Inside the rear of a sealed robot hull, electronics stand on a deck and a battery hangs under it. Five decks a year. Datum: the deck's top face, on the centreline; y runs from the hull's middle toward its end.

Side frames stand at x = ±100. M4 screws come through them 12 below the top, at y = 112 and 172. Electrical units on the frames begin 23 below the top. Bearing cups reach in to x = ±91 from y = 193. The end wall begins at y = 228.

On top, screwed from below with M3: a switch at (±47.5, 199), and slim units at (±84, 120 and 160). A 120 x 56 board stands clear of the deck on six points, x = -55, 0, 55 and y = 91, 137. A 9 mm lead socket goes at y = 96, 80 to the right of the centreline as seen from the hull's middle. The battery's holder takes M4 screws from below at (±67, 129 and 195). With jolts it pulls with 70 N.

The deck is lowered in from above between finished frames.

A flat carrier with many holes and two fixing sides is quickest as sheet: laser-cut 2 mm 5052, a grade that bends without cracking, with a flange folded down at each side. The laser puts every hole in place in one cut.

Over the flanges the deck measures 199.4 mm, 0.3 clear of each frame, so it drops in freely and the screws then draw the flanges out. The flanges hang 21 mm down, enough to hold the nuts at 12 mm and still 2 mm above the units on the frames. They also stiffen the deck against the battery's pull.

Two millimetres is too thin to tap for M4, so 5.4 mm holes take clinch nuts, in the flanges and for the battery's holder. The board's six holes are 4.2 mm, for pressed standoffs. The other units have plain 3.4 mm holes.

Beyond y = 187 the deck narrows to 152 mm, which clears the bearing cups. It ends at 226, 2 mm before the end wall.

CAD program (CadQuery, mm):

```python
"""Rear deck.

Its top lies on z = 0 and the hull's middle on y = 0. The hull's end is toward -y here, against the brief's y, and -x is to the right as seen from the middle.
"""

import cadquery as cq

BOTH = (1, -1)
CLEAR = {2.5: 2.9, 3: 3.4, 4: 4.5}
INNER = 100
SHEET_T = 2
DECK_Y = (-226, -84)
DECK_X = 93
DECK_END_X = 76
TRAY_HALF = INNER - 0.3  # the deck drops in freely, and its screws draw the flanges to the frames
DECK_FLANGE_Y, FLANGE_DROP, TRAY_SCREW_DROP, DECK_SCREW_U = (-187, -97), 21, 12, (112, 172)
IMU_BREAK = (-80, -96)
BREAK_HOLE = 9.2
CLINCH_HOLE = 5.4
STANDOFF_HOLE = 4.2
BATTERY_Y = -162
CRADLE_SCREWS = [(e * 67, k * 33) for e in BOTH for k in BOTH]
SWITCH_AT = (0, -199)
SWITCH_HOLES = [(e * 47.5, 0) for e in BOTH]
TETHER_AT = (-84, -140)
RADIO_AT = (84, -140)
SLIM_HOLES = [(0, k * 20) for k in BOTH]
BATTERY_BOARD_AT = (0, -114)
BATTERY_BOARD_HOLES = [(x, k * 23) for x in (-55, 0, 55) for k in BOTH]


def shifted(points, by):
    return [(x + by[0], y + by[1]) for x, y in points]


def both_ends(points):
    """A closed outline, the same on both sides of x = 0, from the corners of its +x side, listed by rising y."""
    return [*points, *[(-u, v) for u, v in reversed(points)]]


REAR_DECK_SCREWS = shifted(SWITCH_HOLES, SWITCH_AT) + shifted(SLIM_HOLES, TETHER_AT) + shifted(SLIM_HOLES, RADIO_AT)
REAR_STANDOFFS = shifted(BATTERY_BOARD_HOLES, BATTERY_BOARD_AT)
CRADLE_NUTS = shifted(CRADLE_SCREWS, (0, BATTERY_Y))
DECK_CORNERS = [(DECK_END_X, DECK_Y[0]), (DECK_END_X, DECK_FLANGE_Y[0]), (TRAY_HALF, DECK_FLANGE_Y[0]), (TRAY_HALF, DECK_FLANGE_Y[1]), (DECK_X, DECK_FLANGE_Y[1]), (DECK_X, DECK_Y[1])]


def channel(first, last, screws):
    """A sheet whose top lies on z = 0, bent down against both side frames, with holes for clinch nuts."""
    base = cq.Workplane("XY", origin=(0, first, -FLANGE_DROP))
    outside = (
        base.box(2 * TRAY_HALF, last - first, FLANGE_DROP, centered=(True, False, False))
        .edges("|Y and >Z")
        .fillet(2 * SHEET_T)
    )
    inside = (
        base.box(2 * (TRAY_HALF - SHEET_T), last - first, FLANGE_DROP - SHEET_T, centered=(True, False, False))
        .edges("|Y and >Z")
        .fillet(SHEET_T)
    )
    holes = (
        cq.Workplane("YZ", origin=(-INNER, 0, 0))
        .pushPoints([(y, -TRAY_SCREW_DROP) for y in screws])
        .circle(CLINCH_HOLE / 2)
        .extrude(2 * INNER)
    )
    return outside.cut(inside).cut(holes)


screws = REAR_DECK_SCREWS
standoffs = REAR_STANDOFFS
sockets = [IMU_BREAK]

outline = cq.Workplane("XY").polyline(both_ends(DECK_CORNERS)).close().extrude(-FLANGE_DROP)
part = channel(*DECK_Y, [-u for u in DECK_SCREW_U]).intersect(outline)
for points, d in ((screws, CLEAR[3]), (standoffs, STANDOFF_HOLE), (CRADLE_NUTS, CLINCH_HOLE), (sockets, BREAK_HOLE)):
    part = part.cut(cq.Workplane("XY").pushPoints(points).circle(d / 2).extrude(-SHEET_T))

result = part
```
